To start a plasma, 5 kV pulses must reach the gas through a sapphire window, 3 mm thick, with a sight bore of 10 mm behind it. The part that brings them there, 1,000 a year, stands in air on the window's outer face, in an insulating clamp that is 8 mm thick and has, on the window's axis, a pocket of 12.2 mm diameter and 4 mm depth towards the window and a 4.5 mm hole through the rest. The ignition lead arrives outside the clamp with a ring terminal for M4, 0.8 mm thick, which service must be able to take off without soldering.

The pulse has to cross the sapphire, so the electrode needs a flat face close against the window and a terminal outside the clamp. One turned piece gives both: a disc with a threaded stud. Brass C360 conducts well and cuts cleanly on a lathe.

The disc is 12 mm across, so it covers the 10 mm sight bore and enters the pocket with 0.1 mm of play all round. Its 4 mm height fills the pocket's depth and brings the face to the window. An air gap there would take voltage that the gas needs.

The M4 stud ends 18 mm from the window. Clamp, nut, ring terminal and second nut take 8 + 3.2 + 0.8 + 3.2 = 15.2 mm, which leaves 2.8 mm. The first nut holds the electrode in the clamp, the second the lead.

Under the disc the stud is necked to 3 mm over 2 mm of length, so the threading tool can run out. The neck stays inside the clamp, clear of the nuts. A 0.5 mm chamfer starts them.

The part in build123d (millimetres):

```python
"""Electrode."""

from collections import namedtuple
from build123d import *

Thread = namedtuple("Thread", "d pitch core clear")
M4 = Thread(4, 0.7, 3.3, 4.5)
UP = (Align.CENTER, Align.CENTER, Align.MIN)
BUTTON_D = 12
BUTTON_H = 4
ELECTRODE_L = 18
RELIEF_W = 2
RELIEF_D = 3
EDGE_BREAK = 0.5


def ring(outer, inner, height):
    with BuildPart() as part:
        Cylinder(outer / 2, height, align=UP)
        Hole(inner / 2)
    return part.part


with BuildPart() as electrode:
    Cylinder(BUTTON_D / 2, BUTTON_H, align=UP)
    Cylinder(M4.d / 2, ELECTRODE_L, align=UP)
    chamfer(electrode.edges().sort_by(Axis.Z)[-1], EDGE_BREAK)
    add(Pos(Z=BUTTON_H) * ring(BUTTON_D, RELIEF_D, RELIEF_W), mode=Mode.SUBTRACT)

result = electrode.part
```
